Design the right side panel of a toy coupe, from the front wheel arch to the door's rear edge, sill included. It rides on the robot's forearm and must close flush as a car.

Datum, in mm: x outward from the centre plane, y rearward from 44.6 behind the front axle, z from the ground.

- Forearm: a 2.2 through hole at y −3.7, z 12.5 and a 2.06 hole at y 1.6, z 12.5, both in a face at x 15.4; a slot 2.06 high and 2.36 long at y −15.3, z 9.6, in a face at x 19.6.
- Front fender: ends at about y −44.7.
- Hood and cabin, along the panel's top: the hood's side is 17.55 out as far back as y −21.4; the cabin's runs from 17.3 out at y −20 to 18.3 out at y 16.
- Rear panel: starts at y 16.5, inner face about 21.5 out. It moves 13 rearward before the arm does, and until then it must keep the door from swinging out.
- Wheel: 19.6 diameter, centred at y −44.6, z 9.8.

It is a visible part in body colour. The arm comes off at 15 to 25 N. Please plan for 100,000 a year.

The rear panel moves first, so it can be the latch. A tab on the door reaches 4.2 mm past the door's rear edge and lies behind the rear panel's inner face. It holds the door in without a spring, and lets go when the panel slides back. Its long sloping tip finds the way in again.

Two straight pegs and a screw boss reach in to the forearm. The pegs are 17 mm apart, one near each end of the forearm, which keeps the long panel level. They seat on wider feet, so the screw pulls against firm faces.

The panel runs 60 mm in one piece, with about 0.45 mm to the fender and about 0.5 mm to the rear panel. The arch is cut at a radius of about 11.3 mm, 1.5 mm clear of the wheel.

Injection moulded ABS gives the gloss, the handle and the vents. The thick flare at the front is cored out from below, through the wheel arch. That takes a slide in the mould, since the rest of the panel draws sideways.

The part in CadQuery (millimetres):

```python
"""Door right.

It is built as a left door, with x outward, and mirrored at the end: the finished part lies at negative x. y and z are the brief's.
"""

import math
import cadquery as cq

WALL = 1.4
DRAFT, CORE_DRAFT = 1.0, 0.6
GAP = 0.25  # between panels
LEAD_IN = 0.3  # on pegs, spigots and ribs
SCREW_PILOT = 1.6
BOSS_D = 4.4
WHEEL_D = 19.6
AXLE_Z = WHEEL_D / 2
FRONT_AXLE = -44.6
ARCH_R = 11.2
LIMB_Z = 12.5
SHOULDER = (14.0, -32.0, LIMB_Z)
UPPER_ARM = (20.0, 3.9, 3.6)
ELBOW = (SHOULDER[1] + UPPER_ARM[0], LIMB_Z)
RELIEF = 0.35
FENDER_SEAM = -44.5
DOOR_REAR, DOOR_STEP = 16.0, -20.0
DOOR_SKIN = [(DOOR_STEP, [(17, 24.75), (22.2, 24.5), (23.9, 15.6), (22.2, 10.3), (21.0, 10.1)]), (17, [(17, 25.4), (21.2, 25.2), (23.7, 17.6), (21.4, 10.5), (20.3, 10.3)])]
DOOR = [(-45.5, [(17, 21.6), (22.8, 26.9), (26.4, 21.7), (26.4, 12), (26.0, 7.2)]), (-38.5, [(17, 21.8), (22.6, 25.6), (26.0, 19.4), (25.9, 11.5), (25.5, 7.0)]),
        (-32, [(17, 22.7), (22.3, 24.2), (24.7, 16.7), (24.3, 10.4), (24.3, 6.5)]), (-25.5, [(17, 23.4), (22.0, 23.9), (23.7, 15.6), (22.4, 10.1), (23.0, 6.1)]),
        (-19, [(17, 23.9), (21.8, 24.2), (23.5, 15.6), (21.8, 10.1), (22.9, 5.9)]), (18, [(17, 24.6), (20.8, 24.8), (23.3, 17.6), (21.0, 10.3), (22.4, 4.6)])]
DOOR_BLEND = [0, 0.6, 2.5, 0.4, 0.3, 0]
DOOR_PLAN = [(17.8, FENDER_SEAM + 0.35), (22.8, FENDER_SEAM + GAP), (28, FENDER_SEAM + 0.35), (28, DOOR_REAR - 0.1), (21.2, DOOR_REAR), (18.7, DOOR_REAR - 0.05), (17.8, DOOR_STEP)]
DOOR_ROOM = [(-47, [(16, 20.9), (24.4, 20.6), (24.9, 18), (25.0, 12), (24.6, 3)]), (-38.5, [(16, 21.0), (23.4, 20.8), (24.4, 18.4), (24.4, 11.5), (23.8, 3)]),
             (-32, [(16, 21.5), (21.7, 21.3), (23.1, 16.5), (22.8, 10.4), (22.8, 3)]), (-25.5, [(16, 22.2), (20.9, 22.0), (22.1, 15.6), (20.9, 10.1), (21.9, 3)]),
             (-19, [(16, 23.0), (20.9, 22.8), (22.2, 15.7), (20.5, 10.1), (22.1, 3)]), (18, [(16, 24.0), (20.1, 23.8), (22.1, 17.6), (19.8, 10.3), (21.3, 3)])]
DOOR_PARTING = 24.0
DOOR_HANDLE = (8.4, 12.3, 22.8, 24.1, 0.6)
OUTER_VENT, INNER_VENT, VENT_DEEP = [(-39.0, 22.9, 0.3), (-42.9, 23.1, 0.3), (-43.2, 25.3, 0.3), (-39.3, 24.8, 0.3)], [(-36.0, 23.0), (-41.0, 22.9), (-41.2, 24.6), (-36.5, 23.7)], 0.45
DOOR_POCKET = [(-43.0, [(20.6, 19), (20.7, 22.4), (22.5, 23.9), (23.6, 22.3), (23.7, 19)]), (-36.8, [(20.6, 19), (20.7, 22.0), (22.3, 23.0), (23.1, 21.8), (23.2, 19)])]  # cores out the flare from below
DOOR_TAB = [(19.2, 12.5), (22.6, 12.5), (22.6, DOOR_REAR - 0.03), (21.2, DOOR_REAR), (21.2, 17.6), (19.9, 20.2), (19.2, 20.2)]  # hooks behind the rear quarter, led in by its long ramp
DOOR_TAB_Z = (16.3, 19.0)
FOREARM_X = (-2.5, 5.6)
FOREARM_WEB = (0.0, WALL)
DOOR_SCREW = 8.3
PEG_D = 2.0
PEG_FOOT = 3.2
DOOR_PEGS = [((13.6, 0), FOREARM_WEB[1]), ((-3.3, -2.9), FOREARM_X[1])]  # place and seat: one at each end of the forearm clocks the door


def rect(u0, u1, v0, v1, r=0):
    return [(u0, v0, r), (u1, v0, r), (u1, v1, r), (u0, v1, r)]


def inset(points, by):
    """The outline with each side moved inward. Corner radii follow."""
    ps = [cq.Vector(*p[:2]) for p in points]
    sides = list(zip(ps, ps[1:] + ps[:1]))
    turn = math.copysign(1, sum(a.cross(b).z for a, b in sides))
    normals = [cq.Vector(0, 0, turn).cross(b - a).normalized() for a, b in sides]
    out = []
    for k, p in enumerate(ps):
        a, b = normals[k - 1], normals[k]
        q = p + (a + b) * (by / (1 + a.dot(b)))
        r = points[k][2] if len(points[k]) > 2 else 0
        out.append((q.x, q.y, max(r - by, 0.05) if r else 0))
    return out


def outline(corners, radii=None, blends=None):
    """A closed wire whose corners are rounded by radii, or blended over a length each way."""
    edges, ends, n = [], [], len(corners)
    for k, p in enumerate(corners):
        a, b = corners[k - 1] - p, corners[(k + 1) % n] - p
        u, v, half = a.normalized(), b.normalized(), a.getAngle(b) / 2
        if radii and radii[k]:
            back = radii[k] / math.tan(half)
            crown = p + (u + v).normalized() * (radii[k] / math.sin(half) - radii[k])
            ends.append((p + u * back, p + v * back, cq.Edge.makeThreePointArc(p + u * back, crown, p + v * back)))
        elif blends and blends[k]:
            start, end = p + u * min(blends[k], 0.48 * a.Length), p + v * min(blends[k], 0.48 * b.Length)
            ends.append((start, end, cq.Edge.makeBezier([start, p, end])))
        else:
            ends.append((p, p, None))
    for (_, end, corner), (start, _, _) in zip(ends, ends[1:] + ends[:1]):
        if corner is not None:
            edges.append(corner)
        if (start - end).Length > 1e-5:
            edges.append(cq.Edge.makeLine(end, start))
    return cq.Wire.assembleEdges(edges)


def prism(points, start, end, draft):
    """The outline (y, z, radius) drawn from start to end along x, narrowing by the draft."""
    narrow = inset(points, abs(end - start) * math.tan(math.radians(draft)))
    wires = [
        outline([cq.Vector(x, p[0], p[1]) for p in ps], radii=[p[2] if len(p) > 2 else 0 for p in ps])
        for x, ps in ((start, points), (end, narrow))
    ]
    return cq.Workplane(obj=cq.Solid.makeLoft(wires, True))


def rod(at, d, start, end, draft=DRAFT):
    """A boss or a core pin along x, of diameter d at start, narrowing to its end."""
    base = cq.Plane(origin=(start, *at), xDir=(0, 1, 0), normal=(math.copysign(1, end - start), 0, 0))
    long = abs(end - start)
    cone = cq.Solid.makeCone(d / 2, d / 2 - long * math.tan(math.radians(draft)), long)
    return cq.Workplane(obj=cone.moved(base.location))


def skin(rows, blends=None, ruled=False):
    """A loft along y through rows (station, section)."""
    wires = [outline([cq.Vector(p[0], y, p[1]) for p in section], blends=blends) for y, section in rows]
    return cq.Workplane(obj=cq.Solid.makeLoft(wires, ruled))


def closed(rows, x):
    """Each section closed back to x along its underside, which has draft."""
    return [(y, [*section, (x, section[-1][1] - (section[-1][0] - x) * math.tan(math.radians(CORE_DRAFT)))]) for y, section in rows]


def door_peg(place, seat):
    """A straight peg on a foot that seats on the forearm."""
    at, x = (ELBOW[0] + place[0], LIMB_Z + place[1]), SHOULDER[0] + seat
    peg = cq.Workplane("YZ", origin=(x, *at)).circle(PEG_D / 2).extrude(-WALL)
    return rod(at, PEG_FOOT, 21.5, x).union(peg).faces("<X").edges().chamfer(LEAD_IN)


rows, axle, web = closed(DOOR, 17), (FRONT_AXLE, AXLE_Z), SHOULDER[0] + FOREARM_WEB[1] - WALL
web = SHOULDER[0] + FOREARM_WEB[1]
screw = (ELBOW[0] + DOOR_SCREW, LIMB_Z)
flare = skin(rows[:-1], DOOR_BLEND)
panel = skin(closed(DOOR_SKIN, 16.5), DOOR_BLEND, ruled=True)
outer_vent = prism(OUTER_VENT, 26, 22.8, 2).cut(flare.translate((-VENT_DEEP, 0, 0)))
inner_vent = prism(INNER_VENT, 17.5, 22.2, 2).cut(flare.translate((1.5 * VENT_DEEP, 0, 0)))
handle = prism(rect(*DOOR_HANDLE), 21, 23, 5).intersect(panel.translate((RELIEF, 0, 0)))
plan = cq.Workplane("XY").polyline(DOOR_PLAN).close().extrude(30)
tab = (
    cq.Workplane("XY", origin=(0, 0, DOOR_TAB_Z[0]))
    .polyline(DOOR_TAB)
    .close()
    .extrude(DOOR_TAB_Z[1] - DOOR_TAB_Z[0])
)

door = (
    flare.cut(outer_vent)
    .cut(inner_vent)
    .union(skin(rows[-2:], DOOR_BLEND, ruled=True))
    .union(panel)
    .union(handle)
    .intersect(plan)
    .cut(skin(closed(DOOR_ROOM, 16), ruled=True))
)
for end in (16, 30):
    door = door.cut(rod(axle, 2 * ARCH_R + 0.2, DOOR_PARTING, end, -DRAFT))
door = door.cut(skin(DOOR_POCKET, ruled=True)).union(rod(screw, BOSS_D + 0.2, 21.7, web))
for place, seat in DOOR_PEGS:
    door = door.union(door_peg(place, seat))
door = door.cut(rod(screw, SCREW_PILOT + 0.05, web, 20.9, CORE_DRAFT)).union(tab)

result = door.mirror("YZ")
```
